Syringes serve as hydraulic rams in a toy digger, and two of these plates, one on each side, join a plunger's thumb disc to a hinge pin. The datum is the disc's centre, x pointing away from the barrel. The disc is 14.5 mm across and 1.5 mm thick. Behind it the plunger is a cross of 1.5 mm ribs, 6 mm wide for the first 5 mm; one rib lies between the plates, the other passes through them. The M3 pin is at x 11.5. The closed pair must fit a gap of 7.4 mm, whose walls reach 5.2 mm from the pin's centre towards the disc. The ram pushes with 15 N and pulls with 12 N, and the joint must come apart again. 80,000 plates a year.

The plunger can't be drilled or glued reliably, so the plates grip it by its shape. Each has a T-shaped slot: 1.8 × 15 mm across for the disc, and 1.8 mm wide out to the rear edge for the rib. They slide on from both sides.

With 2.5 mm plywood and 2 mm between the plates, the pair is 7 mm thick and fits the 7.4 mm gap. The 2 mm also takes the inner rib. One M1.6 screw through a 1.8 mm hole at x 4 closes the pair on a nylon spacer, 2 mm long and 6 mm across, and opens it again. Its head and nut stand outside the 7 mm, but stay 5.5 mm from the pin's centre and so miss the gap's walls.

A pull is the harder case, because it hangs on four hooks behind the disc, 3 N each. The 2.75 mm ligaments beside the slot see about 5 MPa. Plywood suits them, as solid wood could split there.

The body is 20.5 mm wide. The stem narrows to 9 mm and leaves 2.9 mm round the pin hole. Laser cutting makes the narrow slots.

CAD program (build123d, mm):

```python
"""Clevis plate."""

from build123d import *

PLY = 2.5  # basswood model plywood, within 0.2
CORNER = 1.5
PIN_HOLE = 3.2  # an M3 screw runs in it
CLEVIS_HOLE = 1.8
WEB_SLOT = 1.8  # takes the thumb disc or a rib, each 1.5 thick
CLEVIS_PIN, CLEVIS_SCREW, CLEVIS_W, CLEVIS_BACK, CLEVIS_NECK, CLEVIS_STEM, DISC_SLOT = 11.5, 4, 20.5, 5.5, 7.5, 9, 15
LYING = (Align.MIN, Align.CENTER)
pin = CLEVIS_PIN
neck = CLEVIS_NECK

with BuildPart() as clevis:
    with BuildSketch():
        with Locations((-CLEVIS_BACK, 0)):
            RectangleRounded(CLEVIS_BACK + pin - neck, CLEVIS_W, CORNER, align=LYING)
        RectangleRounded(pin + CLEVIS_STEM / 2, CLEVIS_STEM, CORNER, align=LYING)
        Rectangle(WEB_SLOT, DISC_SLOT, mode=Mode.SUBTRACT)  # for the thumb disc
        Rectangle(CLEVIS_BACK, WEB_SLOT, align=(Align.MAX, Align.CENTER), mode=Mode.SUBTRACT)  # for the plunger's cross rib
        with Locations((pin, 0)):
            Circle(PIN_HOLE / 2, mode=Mode.SUBTRACT)
        with Locations((CLEVIS_SCREW, 0)):
            Circle(CLEVIS_HOLE / 2, mode=Mode.SUBTRACT)
    extrude(amount=PLY)

result = clevis.part
```
